- Turning inboard wall of a sealed wheel hub, running in mud; it also keeps the tyre from sliding off inboard.
- Datum: the suspension arm's face on the axle's axis; z outward.
- Fixed axle: flange 55 across up to z = 8, then a 30 mm land for a 30 x 42 x 7 shaft seal.
- Bearing: 25 x 47 x 12, from z = 18 to 30. This part locates its outer ring both ways.
- Rim barrel: end face at z = 24, bore 183, outside 203, six M5 threads on a 193 circle. The joint is sealed with a 2 mm O-ring.
- A fixed guard inside the hub starts at z = 34.3.
- Load at the bearing: about 430 N radial and 150 N axial either way.
- IP65, with wet soil thrown at it.
- 200 a year.

Spigot, bearing seat and seal seat must share one axis, or the wheel runs out and the lip leaks. They are turned in one chucking from 6061, which also avoids a casting tool.

The bearing rests on a shoulder at z = 18, and a circlip groove behind it holds it the other way, so side forces pass in both directions. The 56 mm boss round it ends at 33.5, 0.8 short of the guard.

In front of the seal a skirt reaches to z = 2, round the axle's flange with a 0.5 mm gap, so soil has to pass a narrow ring before it meets the lip.

The wall is 4 mm thick and runs out to 222 mm, 9.5 mm beyond the barrel all round, which makes it the tyre's inner flange too. A 182.92 mm spigot centres it in the barrel. The O-ring groove leaves 1.6 mm for the 2 mm cord, a squeeze of a fifth.

CAD program (build123d, mm):

```python
"""Inner cover. Rim flange with the seal and the larger bearing, which a shoulder and a circlip locate; its skirt keeps the mud off the seal."""

import math
from build123d import *

def sin(angle):
    return math.sin(math.radians(angle))


def cos(angle):
    return math.cos(math.radians(angle))


def circle_of(diameter, count, start=0):
    """Places on a bolt circle."""
    return [(diameter / 2 * cos(start + 360 * k / count), diameter / 2 * sin(start + 360 * k / count)) for k in range(count)]


CLEAR = {3: 3.4, 4: 4.5, 5: 5.5, 6: 6.6, 8: 9, 10: 11}  # ISO 273 medium
LEAD_IN = 0.5
SLIP = 0.04  # off a spigot or pin that slips into its bore
SEAT_PRESS = 0.02
SWING_FACE = -60
FLANGE_D = 55
RIM_BORE = 183
RIM_W = 72
RIM_PCD = 193
RIM_SCREWS = 6
RIM_FLANGE_D = 222
RIM_FLANGE_T = 4
WHEEL_Z = -SWING_FACE
RIM_IN, RIM_OUT = WHEEL_Z - RIM_W / 2, WHEEL_Z + RIM_W / 2
BARREL_END = RIM_OUT - RIM_FLANGE_T
RIM_SPIGOT = 6
RIM_SPIGOT_BORE = 172
RIM_GROOVE = 2.65
RIM_GROOVE_D = 179.8
B6005 = (25, 47, 12, 32)
HUB_SEAL, HUB_SEAL_Z, SKIRT_Z, SKIRT_GAP = (30, 42, 7), 9, 2, 0.5  # DIN 3760 AS, behind a skirt round the axle's flange
HUB_CLIP_GROOVE = 49.5
HUB_CLIP_SLOT = 1.85
HUB_CLIP_LAND = 3.5
INNER_BEARING_Z = 18
STACK_START = INNER_BEARING_Z + B6005[2]
HUB_BOSS_D = 56
DOWN = (Align.CENTER, Align.CENTER, Align.MAX)


def top(z):
    """A face that looks along +z."""
    return Plane.XY.offset(z)


def section(*corners):
    """Half section of a turned piece, from (diameter, z) corners; a third number is a chamfer there."""
    points, outline = [Vector(corner[0] / 2, corner[1]) for corner in corners], []
    for k, (point, corner) in enumerate(zip(points, corners)):
        neighbours = (points[k - 1], points[(k + 1) % len(points)])
        outline += [point + (other - point).normalized() * corner[2] for other in neighbours] if len(corner) > 2 else [point]
    with BuildSketch(Plane.XZ) as sketch:
        Polygon(*outline, align=None)
    return sketch.sketch


def ring(bore, outside, start, end):
    return section((bore, start), (outside, start), (outside, end), (bore, end))


def holes(face, spots, diameter, depth):
    with Locations(face), Locations(*spots):
        Cylinder(diameter / 2, depth, align=DOWN, mode=Mode.SUBTRACT)


RIM_GROOVES = (RIM_IN + RIM_SPIGOT / 2, BARREL_END - RIM_SPIGOT / 2)

face, spigot, rim, bearing, boss = RIM_IN - RIM_FLANGE_T, RIM_BORE - 2 * SLIP, RIM_IN + RIM_SPIGOT, B6005[1] - SEAT_PRESS, STACK_START + HUB_CLIP_LAND
skirt = FLANGE_D + 2 * SKIRT_GAP
with BuildPart() as part:
    revolve(section((HUB_SEAL[1], HUB_SEAL_Z, LEAD_IN), (skirt, HUB_SEAL_Z), (skirt, SKIRT_Z, LEAD_IN), (skirt + 6, SKIRT_Z, LEAD_IN), (skirt + 6, HUB_SEAL_Z), (skirt + 26, face),
                    (RIM_FLANGE_D, face, 1), (RIM_FLANGE_D, RIM_IN, 1), (spigot, RIM_IN), (spigot, rim, LEAD_IN), (RIM_SPIGOT_BORE, rim), (RIM_SPIGOT_BORE, RIM_IN), (HUB_BOSS_D, RIM_IN),
                    (HUB_BOSS_D, boss, LEAD_IN), (bearing, boss, LEAD_IN), (bearing, INNER_BEARING_Z), (HUB_SEAL[1], INNER_BEARING_Z)), Axis.Z)
    revolve(ring(bearing, HUB_CLIP_GROOVE, STACK_START, STACK_START + HUB_CLIP_SLOT), Axis.Z, mode=Mode.SUBTRACT)
    revolve(ring(RIM_GROOVE_D, RIM_BORE, RIM_GROOVES[0] - RIM_GROOVE / 2, RIM_GROOVES[0] + RIM_GROOVE / 2), Axis.Z, mode=Mode.SUBTRACT)
    holes(top(RIM_IN), circle_of(RIM_PCD, RIM_SCREWS), CLEAR[5], RIM_FLANGE_T)

result = part.part
```
